- A cross wall inside a welded steel box that hangs on a press. Four stand in each box, and the outer two also shut its ends.
- Front plate and rear plate stand 480 apart.
- Floor and deck lie 720 apart.
- The bolted ears of the front plate start right beside the outer ribs. At every stroke an ear passes 23 kN m into its rib, in the rib's own plane and in both directions.
- The outer two must keep the ends of the box square under twist.
- One cutting file should serve all four places.
- 96 a year.

With 23 kN m reversing at every stroke, the joint to the front plate matters more than the rib's own strength. A solid wall gives that joint its full 720 height: 23 kN m / (25 × 720² / 6) = 11 MPa. This leaves a wide margin for weld fatigue.

So the rib is a rectangle, 480 x 720, laser cut from 25 mm S355, with no lightening holes. A hole would save little and would weaken the walls that keep the ends square. The outer ribs must be welded right through to the front plate, so that no unfused root is left to open under the reversing load. A weld can't be relied on to fuse through 25 mm from a square edge. So the 720 edge that meets the front plate is bevelled at 45° from both faces, 11.5 deep each, which leaves a nose of 2; on the outer ribs the root is gouged out before the second side is welded. The bevel is cut after the outline, so the cutting file stays the same, and all four ribs get it, so that any of them fits any place.

The inner ribs carry less and could be thinner, but one size keeps one cutting file. The other edges are broken by 0.3, and paint follows welding.

The model, in CadQuery:

```python
"""Housing rib."""

import cadquery as cq

HEAVY = 25
MEDIUM = 20
EDGE_BREAK = 0.3  # on the cut edges of sheets and plates that are too large to tumble, and on sawn ends that a hand meets
BOX_H = 760
BOX_D = 500
BEVEL = 11.5  # from both faces, on the edge that is welded to the face plate; it leaves a nose of 2


def make_housing_rib():
    """The outer two shut the box's ends and back the ears; they are welded right through to the face plate, which the bevelled edge at +x meets."""
    front = (BOX_D - MEDIUM) / 2
    rib = (
        cq.Workplane("XY")
        .box(BOX_D - MEDIUM, BOX_H - 2 * MEDIUM, HEAVY, centered=(True, True, False))
        .faces("|Z")
        .edges()
        .chamfer(EDGE_BREAK)
    )
    bevels = (
        cq.Workplane("XZ")
        .polyline([(front - BEVEL, 0), (front, 0), (front, BEVEL)])
        .close()
        .polyline([(front, HEAVY), (front - BEVEL, HEAVY), (front, HEAVY - BEVEL)])
        .close()
        .extrude(BOX_H / 2, both=True)
    )
    return rib.cut(bevels)


result = make_housing_rib()
```
